- Two motor leads, 5 and 4 mm thick, pass close to a toothed belt that runs at about 8 m/s. This part keeps them apart and holds the leads upright.
- Datum: lower edge of an 8 mm thick motor plate's side face, midway between two M3 threads. The threads are 19 mm apart, 4 mm up.
- The belt runs behind that face, about 6 mm inside its plane, from 12 to 28 mm up.
- The leads come down on the outer side, together, from above 40 mm to below the plate.
- The cover's inside is 16 mm outside the face.
- Load: the leads' weight and shaking, a few newtons.
- Fitters change the leads on site. 400 a year, dry.

A flat plate screwed to the side face does it, with no bend. It is 26 wide and 42 high, so it reaches 14 mm above the belt's upper edge and covers both leads, which are 9 mm wide side by side.

I laser-cut it from 2 mm steel sheet. The load is small; the thickness keeps the free upper part from trembling into the belt. With a 5 mm lead and a tie on it, it takes about 9 of the 16 mm to the cover.

The leads are held by ordinary cable ties, which a fitter can cut and renew. Two pairs of slots, 14 and 35 mm up, hold them below and above the belt's middle. Each slot is 2.4 by 4.8, and the two of a pair stand 11.8 apart, just outside the two leads. Tumbling takes the burrs off, since sharp slots would saw through the ties. Then it is zinc plated. Two 3.4 mm holes take the M3 screws.

CAD program (build123d, mm):

```python
"""Lead guard. The lift motor's leads are tied to its outer face, at z = 2, outside the belt's loop.
Drawn lying: y points up, and z outward from the motor plate's side face."""

import math
from build123d import *

CLEAR = {3: 3.4, 4: 4.5, 5: 5.5, 6: 6.6, 8: 9}
SHEET = 2                                      # thickness of the sheet
PLATE_T = 8
GUARD_W = 26
GUARD_H = 42
GUARD_SCREWS = [(x, PLATE_T / 2) for x in (-9.5, 9.5)]
TIE_Z = (14, 35)
TIE_SPAN = 10.6
TIE_SLOT = (2.4, 4.8)


def post(points, d, z0, z1, plane=Plane.XY, mode=Mode.ADD):
    with Locations(plane), Locations(*[(x, y, (z0 + z1) / 2) for x, y in points]):
        Cylinder(d / 2, abs(z1 - z0), mode=mode)


def bore(points, d, z0, z1, plane=Plane.XY):
    post(points, d, z0, z1, plane, Mode.SUBTRACT)


def outline(points, corner):
    """A polygon with rounded corners, facing up."""
    area = sum(a[0] * b[1] - a[1] * b[0] for a, b in zip(points, points[1:] + points[:1]))
    with BuildSketch(mode=Mode.PRIVATE) as plan:
        Polygon(*(points if area > 0 else points[::-1]), align=None)
        fillet(plan.vertices(), corner)
    return plan.sketch


def window(xs, width, corner):
    return outline([(xs[0], -width / 2), (xs[1], -width / 2), (xs[1], width / 2), (xs[0], width / 2)], corner)


def upright_window(width, zs, corner):
    return outline([(-width / 2, zs[0]), (width / 2, zs[0]), (width / 2, zs[1]), (-width / 2, zs[1])], corner)


def layer(plan, z0, z1, mode=Mode.ADD, plane=Plane.XY, taper=0):
    """Extrudes a plan from z0 to z1; with taper it narrows toward z1."""
    extrude(plane.offset(z0) * plan, amount=abs(z1 - z0), dir=plane.z_dir * math.copysign(1, z1 - z0), taper=taper, mode=mode)


def across(width):
    return -width / 2, width / 2


def oblong(size, grow=0):
    """Length, width and corner radius."""
    return window(across(size[0] + 2 * grow), size[1] + 2 * grow, size[2] + grow)


def tie_slots(point, span, z, plane=Plane.XY, turn=0):
    """A slot on each side of the leads, in a sheet that begins at z."""
    for x in across(span - TIE_T + TIE_SLOT[0]):
        layer(Pos(*point) * Rot(0, 0, turn) * Pos(x, 0) * oblong((*TIE_SLOT, 0.5)), z, z + SHEET, Mode.SUBTRACT, plane)


TIE_T = 1.2

with BuildPart() as guard:
    layer(upright_window(GUARD_W, (0, GUARD_H), 3), 0, SHEET)
    bore(GUARD_SCREWS, CLEAR[3], 0, SHEET)
    for z in TIE_Z:
        tie_slots((0, z), TIE_SPAN, 0)

result = guard.part
```
